- Carries the inner end of a robot gearbox's output axle and offers a standard drive end outside the housing.
- z runs outward along the axle from the gearbox's middle plane.
- Housing wall: 5.7 mm bore from z = 8.0 to 9.4. It takes 25 N at 115 rpm when a pupil leans on the robot.
- Axle pin: steel, 2 mm, ending at z = 13. Its last 5 mm is knurled, 2.12 mm over the ridges. The shaft must turn with it.
- Drive end: 5.4 mm round, two flats 3.6 mm apart, tip at z = 18.5.
- An idling gear on the same pin has its back at z = 1.1 and must be kept from drifting this way.
- A gear of 8.1 mm radius turns 11.25 mm to the side, between z = 1.95 and 5.0.
- 4,000 a year, lightly greased, indoors.

Acetal slides well in a plastic wall without a bush, and moulding gives flats, flange and bore in one shot.

The neighbouring gear leaves 3.15 mm of radius, so the inboard body is 5.0 to 5.2 mm in diameter. It ends at z = 1.25, 0.15 mm from the idling gear, and acts as its stop. Past the neighbour, an 8 mm flange stops 0.15 mm short of the wall and takes end thrust.

The drive end has 0.6° draft. Its 5.4 and 3.6 mm sizes hold at z = 14.5, near the middle of the flats, so the error is shared between both ends. At the wall the journal is about 5.5 mm.

The pin enters through a way that narrows to a close 2.04 mm. The knurl's ridges score the last 3.7 mm of it by up to 0.04 mm a side, but what stands between the scores still keeps the plain pin straight. The knurl then bites into a 1.92 mm seat. A 1.2 mm hole continues to the tip and widens slightly on the way, so a second core pin can form it from that end.

CAD program (CadQuery, mm):

```python
"""Inner shaft."""

from math import radians, tan
import cadquery as cq

DRAFT = 0.6
PIN_PRESS = 1.92
PIN_SLIP = 2.04
KNURL_L = 5
AXLE_IN = 13
SHAFT_D = 5.4
SHAFT_FLATS = 3.6
SHAFT_TIP = 18.5
SHAFT_ROUND = 10.3
SHAFT_GAUGE, SHAFT_CORE = 14.5, 1.2  # where its drafted sizes hold; the hole in its tip
SECOND_Z = (-1.1, 1.0, 5.5)  # the idling gear, measured the other way along the axle: its back, its face, the end of its pinion
FLANGE_Z = (6.65, 7.85)  # thrust flange of the inner shaft
FLOAT = 0.15  # end play of each gear
THRUST_D = 8


def turned(profile):
    """A solid of revolution about z from (r, z) corners."""
    return cq.Workplane("XZ").polyline(profile).close().revolve(360, (0, 0, 0), (0, 1, 0))


def drafted(size, z):
    """A size of the shaft at z."""
    return size + 2 * (SHAFT_GAUGE - z) * tan(radians(DRAFT))


def shaft_end(start):
    """The journal and the double flat that carries a wheel."""
    r, flat = lambda z: drafted(SHAFT_D, z) / 2, lambda z: drafted(SHAFT_FLATS, z) / 2
    shaft = turned([(0, start), (r(start), start), (r(SHAFT_TIP - 0.5), SHAFT_TIP - 0.5), (r(SHAFT_TIP) - 0.4, SHAFT_TIP), (0, SHAFT_TIP)])
    side = (
        cq.Workplane("YZ")
        .polyline([(flat(SHAFT_ROUND), SHAFT_ROUND), (SHAFT_D, SHAFT_ROUND), (SHAFT_D, SHAFT_TIP), (flat(SHAFT_TIP) - 0.3, SHAFT_TIP), (flat(SHAFT_TIP - 0.5), SHAFT_TIP - 0.5)])
        .close()
        .extrude(SHAFT_D, both=True)
    )
    return shaft.cut(side).cut(side.mirror("XZ"))


def axle_seat(mouth, floor):
    """A close way in for the axle pin, the seat of its knurl, and the core hole beyond."""
    r, neck = PIN_PRESS / 2, floor - KNURL_L - 0.3
    way = PIN_SLIP / 2 + (neck - mouth) * tan(radians(DRAFT))
    return turned([(0, mouth), (way + 0.2, mouth), (way, mouth + 0.2), (PIN_SLIP / 2, neck), (r, floor - KNURL_L), (r, floor),
                   (SHAFT_CORE / 2, floor), (SHAFT_CORE / 2 + (SHAFT_TIP - floor) * tan(radians(DRAFT)), SHAFT_TIP), (0, SHAFT_TIP)])


foot, (back, ring) = -SECOND_Z[0] + FLOAT, FLANGE_Z
result = (
    turned([(0, foot), (SHAFT_D / 2 - 0.2, foot), (SHAFT_D / 2 - 0.1, back), (THRUST_D / 2, back), (THRUST_D / 2, ring), (0, ring)])
    .union(shaft_end(ring))
    .cut(axle_seat(foot, AXLE_IN))
)
```
